- Carries the rotor of a propeller motor and drives the sun gear of its reducer.
- All positions run from the shaft's front end.
- Ball bearings 6205 (25 x 52 x 15 mm) at 0 to 15 and 85 to 100 mm.
- Rotor: bore 98 mm, from 29 to 73 mm, bonded on. The stator round it has a 116 mm bore.
- Behind the second bearing the shaft passes a 44 mm opening in the housing wall.
- Sun gear: bore 16 mm, from 107 to 135 mm, with a 5 x 5 x 20 mm key centred at 121 mm.
- Torque 14 N m, 28 at peak, at up to 2200 rpm in either direction.
- Runs in oil.
- Make six a year.

Both bearings, the rotor and the gear must share one axis, so the shaft is a single turned piece, 135 mm long, with a milled keyway. Stainless 316 needs no coating.

The bearing seats are 25.01 mm for a light press, and 32 mm shoulders locate the inner rings. The rotor seat is 97.97 mm, which leaves a thin gap for the bonding compound. A 104 mm collar stops the rotor at 29 mm and clears the stator's bore by 6 mm all round.

The gear end is the weak spot. At 28 N m, the 13 mm left under the 3 mm keyway sees 16 x 28000 / (π x 13³) = 65 MPa in shear, which the steel carries. The key presses on the gear with 3.5 kN, about 117 MPa over 15 x 2 mm. A 20 mm neck steps down to the gear's seat and gives it a shoulder.

The hub under the rotor is solid and weighs about 2.7 kg.

The part in build123d (millimetres):

```python
"""Thruster rotor shaft. z runs toward the gear end; the front end lies at z = -3, so the brief's positions are z + 3."""

import math
from build123d import *

CASE_WALL_Z = (82, 102)
MAIN_STACK_Z = 28
MAIN_BEARING_Z = [-3, 82]
MAIN_MOTOR = (150, 40, 116, 98, 7.5)
RING_GEAR_W = 30
PROP_SHAFT_D = 30
BEARINGS = {"6901": (12, 24, 6), "32005": (25, 47, 15), "6205": (25, 52, 15), "6207": (35, 72, 17), "3207": (35, 72, 27)}
TIGHT = 0.02  # the bearing journals are half as much over size, on the diameter


def sin(angle):
    return math.sin(math.radians(angle))


def tan(angle):
    return math.tan(math.radians(angle))


def outline(*corners):
    """A face through corners (x, y). A third number chamfers the corner or, if negative, rounds it."""
    stops = []
    for before, corner, after in zip(corners[-1:] + corners[:-1], corners, corners[1:] + corners[:1]):
        here, size = Vector(*corner[:2]), corner[2] if len(corner) > 2 else 0
        back, on = (Vector(*before[:2]) - here).normalized(), (Vector(*after[:2]) - here).normalized()
        half = back.get_angle(on) / 2
        leg = size if size >= 0 else -size / tan(half)
        crown = here + (back + on).normalized() * (size - size / sin(half)) if size < 0 else None
        stops.append((here + back * leg, crown, here + on * leg))
    edges = []
    for (start, crown, end), following in zip(stops, stops[1:] + stops[:1]):
        if start != end:
            edges.append(Edge.make_three_point_arc(start, crown, end) if crown is not None else Edge.make_line(start, end))
        if end != following[0]:
            edges.append(Edge.make_line(end, following[0]))
    face = Face(Wire(edges))
    return face if face.normal_at().Z > 0 else -face


def half_section(*corners):
    """Corners (radius, z) of a round piece."""
    return Plane.XZ * outline(*corners)


def slab(x0, x1, y0, y1, corner=0):
    return outline((x0, y0, -corner), (x1, y0, -corner), (x1, y1, -corner), (x0, y1, -corner))


def journal_r(number):
    return BEARINGS[number][0] / 2 + TIGHT / 4


def key_seat(r, z, wide, long, deep):
    """The floor of a keyway on the +Y side of a shaft, to DIN 6885: x along the key, z outward."""
    return Plane((0, r - deep, z), x_dir=(0, 0, 1), z_dir=(0, 1, 0)).location


KEYS = {"Wave key": (4.5, 6.1, 3, 10, 1.8), "Sun key": (8, 118, 5, 20, 3), "Carrier key": (14, 156, 8, 25, 4), "Propeller key": (PROP_SHAFT_D / 2, 492, 8, 40, 4)}  # shaft radius, z, width, length, depth


def keyway(name):
    _, _, wide, long, deep = KEYS[name]
    extrude(key_seat(*KEYS[name]) * slab(-long / 2, long / 2, -wide / 2, wide / 2, wide / 2), deep + 1, mode=Mode.SUBTRACT)


SUN_Z = (CASE_WALL_Z[1] + 2, CASE_WALL_Z[1] + RING_GEAR_W)

wide, seat, start = BEARINGS["6205"][2], MAIN_MOTOR[3] / 2 - 0.015, MAIN_STACK_Z - 2
(front, rear), end, r = MAIN_BEARING_Z, start + MAIN_MOTOR[1] + 4, journal_r("6205")
with BuildPart() as shaft:
    revolve(half_section((0, front), (r, front, 1), (r, front + wide), (16, front + wide), (16, start - 4), (seat + 3, start - 4, 0.5), (seat + 3, start), (seat, start), (seat, end, 1), (16, end), (16, rear),
                         (r, rear), (r, rear + wide, 0.8), (10, rear + wide), (10, SUN_Z[0]), (7.985, SUN_Z[0]), (7.985, SUN_Z[1], 0.5), (0, SUN_Z[1])), Axis.Z)
    keyway("Sun key")

result = shaft.part
```
